The front of a robotic mower rolls on a plastic ball, 56 mm across, held in a swivelling plastic fork. This part is what the ball turns on. Distances are from the ball's middle.

- Fork: holes of 6.1 mm; inner faces at ±30, outer faces at ±34.
- Ball: bore of 6.25 mm at its two ends, at ±29, and wider between them.
- It must not work its way out of the fork, and has to come out for a new ball.
- The fork turns full circle inside a fixed guard, so stay within ±45.
- Load: 30 N rolling downhill; about 400 N in a parcel drop.
- Always wet, with grass juice and grit, and no grease.
- 20,000 a year.

Without grease and always wet, plain steel would rust and wear the ball's bore, so the pin is stainless 304. It is 5.96 mm across and runs free in both fork and ball.

The ball bears on it near ±28, about 4 mm from the middle of the fork's walls. In a drop that makes 200 × 4 = 800 N mm. The pin's section modulus is 20.8 mm³, which gives 38 MPa, well below what 304 yields at.

One end has a head of 10 × 2 mm. It takes about 5.4 mm of wire, less than one diameter, so a single blow forms it. The other end has a groove of 5 mm diameter for a standard clip, which comes off with pliers. The groove lies outside the fork, where there is no bending. It leaves the clip 0.3 mm of play, so the fork isn't pinched onto the ball. The pin ends 37.2 mm from the middle, with a chamfer for threading it through.

The model, in CadQuery:

```python
"""Caster axle."""

import cadquery as cq

FORK_EAR = 34
AXLE_D = 6
AXLE_GROOVE = (5, -FORK_EAR - 1.05, 0.75)


def axle_profile():
    r = AXLE_D / 2 - 0.02
    return [(0, -FORK_EAR - 3.2), (r - 0.5, -FORK_EAR - 3.2), (r, -FORK_EAR - 2.7), (r, FORK_EAR), (5, FORK_EAR), (5, FORK_EAR + 1.4), (4.4, FORK_EAR + 2), (0, FORK_EAR + 2)]


groove = (
    cq.Workplane("XY", origin=(0, 0, AXLE_GROOVE[1]))
    .circle(AXLE_GROOVE[0] / 2 + 1)
    .circle(AXLE_GROOVE[0] / 2)
    .extrude(AXLE_GROOVE[2])
)

axle = (
    cq.Workplane("XZ")
    .polyline(axle_profile())
    .close()
    .revolve(360, (0, 0, 0), (0, 1, 0))
    .cut(groove)
)

result = axle
```
